- Shields a single-board computer that stands on edge on a multirotor, and keeps its power plug from shaking off.
- Datum: a slot in the body's top plate, 3.2 wide with a 12 straight part along x. Its centre is the origin; y points inward, z up from the plate's top face. All in mm.
- The plate is 1.6 thick.
- Inboard fixing: a deck whose top is at z = 35.6, with M3 bolts at x = ±11, y = 80.5.
- The computer leans inward. Its upper edge is near y = 27 and rises from z = 56.6 at x = -21 to 60.2 at x = 21.
- The power plug's outer upper corner is at about y = 15, z = 58.8, near x = -18. It may back off by 2 at most.
- Ports at both ends stay open.
- Only draught and vibration load it. 10 a year.

The cover bridges two levels and follows a board that leans and also rises toward one end. A folded sheet would need twisted bends, so this is one sintered nylon shell, 1.5 mm thick.

It is a strip 42 mm wide that leaves both ends of the computer open. It rises from the plate, folds over the computer and comes down to the deck. The ridge climbs by 4 mm from one edge to the other, about as the board does, so the gap stays small. Over the power plug it is about 1 mm, which stops the plug before its contacts part.

The outer edge needs no screw: a tab of 11.4 x 2.6 mm drops into the slot with 0.3 mm of play a side across it and 1.2 mm at each rounded end. Two M3 bolts through 3.5 mm holes hold the inner foot. The bends have 7 mm radii.

The part in build123d (millimetres):

```python
"""Computer cover. The brief's datum, the slot's centre on the plate's top face, is at (1, -63.5, 171.1) here; the axes are parallel."""

from build123d import *

PRINTED_M3 = 3.5
PRINT_PLAY = 0.3
ARM_Z = 160
ARM = 19
PLATE = 1.6
TOP_Z = ARM_Z + ARM / 2
ROOF_Z = ARM_Z + ARM / 2 + PLATE
SLOT = 3.2  # width of routed slots
NUT_H, DECK_POST = 2.4, 30
DECK_Z = ROOF_Z + NUT_H
UPPER_DECK_Z = DECK_Z + PLATE + DECK_POST
UPPER_DECK_TOP = UPPER_DECK_Z + PLATE
COVER_XS, COVER_T, COVER_TAB, COVER_TAB_W = (-20, 22), 1.5, (1, -63.5), 12
COVER_TOP_YS, COVER_FOOT_YS, COVER_R = (-50, -30), (9, 23), 7
COVER_CREASES, COVER_RIDGES, COVER_SCREWS = (212, 228), (233, 237), [(-10, 17), (12, 17)]
BASE = (Align.CENTER, Align.CENTER, Align.MIN)

side = COVER_TAB[1] - COVER_T / 2
with BuildPart() as cover:
    for x, crease, ridge in zip(COVER_XS, COVER_CREASES, COVER_RIDGES):
        with BuildSketch(Plane.YZ.offset(x)):
            with BuildLine():
                FilletPolyline((side, ROOF_Z), (side + 1, crease), *[(y, ridge) for y in COVER_TOP_YS], *[(y, UPPER_DECK_TOP + COVER_T) for y in COVER_FOOT_YS], radius=COVER_R)
                offset(amount=COVER_T, side=Side.RIGHT)
            make_face()
    loft(ruled=True)
    with Locations((*COVER_TAB, TOP_Z)):
        Box(COVER_TAB_W - 2 * PRINT_PLAY, SLOT - 2 * PRINT_PLAY, 4, align=BASE)  # tab in the top plate
    with Locations(*[(x, y, UPPER_DECK_TOP) for x, y in COVER_SCREWS]):
        Hole(PRINTED_M3 / 2, 3)

result = cover.part
```
